Two headlamps stand proud of a mower's sloping front panel, and each needs a surround that closes the gap between lamp and panel.

- The lamp's front flange is 86 × 64 mm and 4 mm thick. Its body behind is 78 × 56 mm and ends 40 mm behind the front face, against a 2 mm steel bracket that is welded to the panel. A stud at the back, with its nut behind the bracket, pulls the lamp toward the panel.
- On the lamp's axis, the panel is 18 mm behind the lamp's front face. It leans back 17° from that face, so the gap grows toward the top.
- The panel's opening is 82 × 63 mm and must be hidden.
- The surround is white, seen from the front, and stands in sun, rain and hosing for years.
- One part for left and right; 400 a year.
- It carries only the clamping force of the lamp.

The gap is a wedge, about 3 mm deep below the lamp and 27 mm above it. Sheet metal would need several small folds and welds for that, so I mould it. ASA holds its colour in sunlight without paint.

The form is a hollow frustum with a wall of 2.3 to 2.5 mm, cut off at the panel's angle. Its front is 94 × 72 mm, 4 mm larger than the lamp's flange all round. The sides flare by 13° to 21° toward the panel. That covers the opening and also lets the part leave a simple two-part tool with no slides.

The front has a 78.6 × 56.6 mm opening for the lamp's body. The flange bears on its rim, so that the lamp's own nut clamps the bezel and it needs no fixings. For this the rim stands 0.5 mm forward of where the flange would lie with the lamp's body on the unbent bracket. If it were level with that, body and flange would seat together, which leaves no clamping force, and a bezel moulded slightly low would rattle. As it is, the nut bends the bracket 0.5 mm toward the lamp, and its spring holds the bezel; one moulded 0.2 mm low still leaves 0.3 mm of bend. It is symmetrical about the upright centre line and fits both sides.

CAD program (FreeCAD, mm):

```python
"""Lamp bezel."""

import math
import FreeCAD as App
import Part
from FreeCAD import Vector

CREASE = (-48, 495)
KNEE = (6, 602)
LAMP_AT = (-45, 539)
LAMP_TILT = 10
LAMP = (86, 64)
LAMP_BODY = (78, 56, 40)
LAMP_RIM = 4
BEZEL_WALL = 2.5
BEZEL_FRONT = 0.5 - LAMP_RIM  # 0.5 forward of the flange's back, so that the nut bends the lamp's bracket and its spring clamps the bezel


def slope(start, end):
    """The plane through two lines across the machine: its y runs from start to end, its z out of the top or front."""
    angle = math.degrees(math.atan2(end[1] - start[1], end[0] - start[0]))
    return App.Placement(Vector(0, *start), App.Rotation(Vector(1, 0, 0), angle))


BROW_PLANE = slope(CREASE, KNEE)
LAMP_PLANE = App.Placement(Vector(0, *LAMP_AT), App.Rotation(Vector(1, 0, 0), 90 - LAMP_TILT))
BROW_AT_LAMP = LAMP_PLANE.inverse() * BROW_PLANE


def rounded_rectangle(width, height, radius, z):
    x, y = width / 2 - radius, height / 2 - radius
    centres = [Vector(x, y, z), Vector(-x, y, z), Vector(-x, -y, z), Vector(x, -y, z)]
    arcs = [Part.makeCircle(radius, c, Vector(0, 0, 1), 90 * i, 90 * (i + 1)) for i, c in enumerate(centres)]
    edges = []
    for i, arc in enumerate(arcs):
        following = arcs[(i + 1) % 4]
        edges += [arc, Part.makeLine(arc.valueAt(arc.LastParameter), following.valueAt(following.FirstParameter))]
    return Part.Wire(edges)


def bezel_form(inset):
    front = rounded_rectangle(LAMP[0] + 8 - 2 * inset, LAMP[1] + 8 - 2 * inset, 15 - inset, BEZEL_FRONT)
    back = rounded_rectangle(LAMP[0] + 44 - 2 * inset, LAMP[1] + 30 - 2 * inset, 20 - inset, -50)
    form = Part.makeLoft([front, back], True, False)
    above_brow = Part.makeBox(400, 400, 200, Vector(-200, -200, 0)).transformed(BROW_AT_LAMP.toMatrix())
    return form.common(above_brow).Solids[0]


def bezel_hollow():
    top = BEZEL_FRONT - BEZEL_WALL
    below = Part.makeBox(400, 400, 200, Vector(-200, -200, top - 200))
    hollow = bezel_form(BEZEL_WALL).common(below).Solids[0]
    top_edges = [e for e in hollow.Edges if e.CenterOfMass.z > top - 0.001]
    hollow = hollow.makeFillet(BEZEL_WALL / 2, top_edges)
    opening = Part.Face(rounded_rectangle(LAMP_BODY[0] + 0.6, LAMP_BODY[1] + 0.6, 10, BEZEL_FRONT))
    return hollow.fuse(opening.extrude(Vector(0, 0, -BEZEL_WALL)))


bezel = bezel_form(0).cut(bezel_hollow())

result = bezel
Part.show(result)
```
